A 1.55 kg wing panel slides onto a drone's centre section along a tube, and one small tie across the joint on the upper skin keeps it from sliding off. Two M3 threads, 18.8 mm apart with the joint midway, take button-head screws 5.7 mm across; the worst pull is a sideways 10 g shock, 152 N. The crew fits it in the field in rain or frost, it lies in the airflow, and 200 are used each year.

The tie is loaded in plain tension between two screws, so a flat plate is the shortest way across. It is laser-cut from 1.5 mm 6061-T6, tumbled to take the sharp edges off for bare hands, and black anodised against the weather.

It is 8 mm wide with full round ends, 26.8 mm long in all. That covers the 5.7 mm screw heads with about 1 mm to spare all round. The weakest section lies beside a hole: (8 - 3.4) x 1.5 = 6.9 mm², so 152 N gives 22 MPa, far below what the alloy bears. The width is thus set by the screw heads, not by the load.

The holes are 3.4 mm, so both screws start by hand even if the panel is not quite home. The plate is the same both ways round and either side up, so it cannot be fitted wrongly.

CAD program (FreeCAD, mm):

```python
"""Wing link."""

import FreeCAD as App
import Part
from FreeCAD import Vector

HEAVY_PLY = 4
LINK_W = 8
LINK_T = 1.5
BLOCK = (10, 14, 8)  # tapped anchor block
LINK_PITCH = 2 * (0.1 + HEAVY_PLY + 0.3) + BLOCK[0]
CLEAR = {2: 2.4, 2.5: 2.9, 3: 3.4}
LINK_HOLES = [(-LINK_PITCH / 2, 0), (LINK_PITCH / 2, 0)]

x = LINK_PITCH / 2
r = LINK_W / 2
z = -LINK_T / 2

outline = Part.Wire([
    Part.LineSegment(Vector(-x, -r, z), Vector(x, -r, z)).toShape(),
    Part.Arc(Vector(x, -r, z), Vector(x + r, 0, z), Vector(x, r, z)).toShape(),
    Part.LineSegment(Vector(x, r, z), Vector(-x, r, z)).toShape(),
    Part.Arc(Vector(-x, r, z), Vector(-x - r, 0, z), Vector(-x, -r, z)).toShape(),
])
link = Part.Face(outline).extrude(Vector(0, 0, LINK_T))

for hx, hy in LINK_HOLES:
    link = link.cut(Part.makeCylinder(CLEAR[3] / 2, LINK_T + 2, Vector(hx, hy, z - 1)))

result = link
Part.show(result)
```
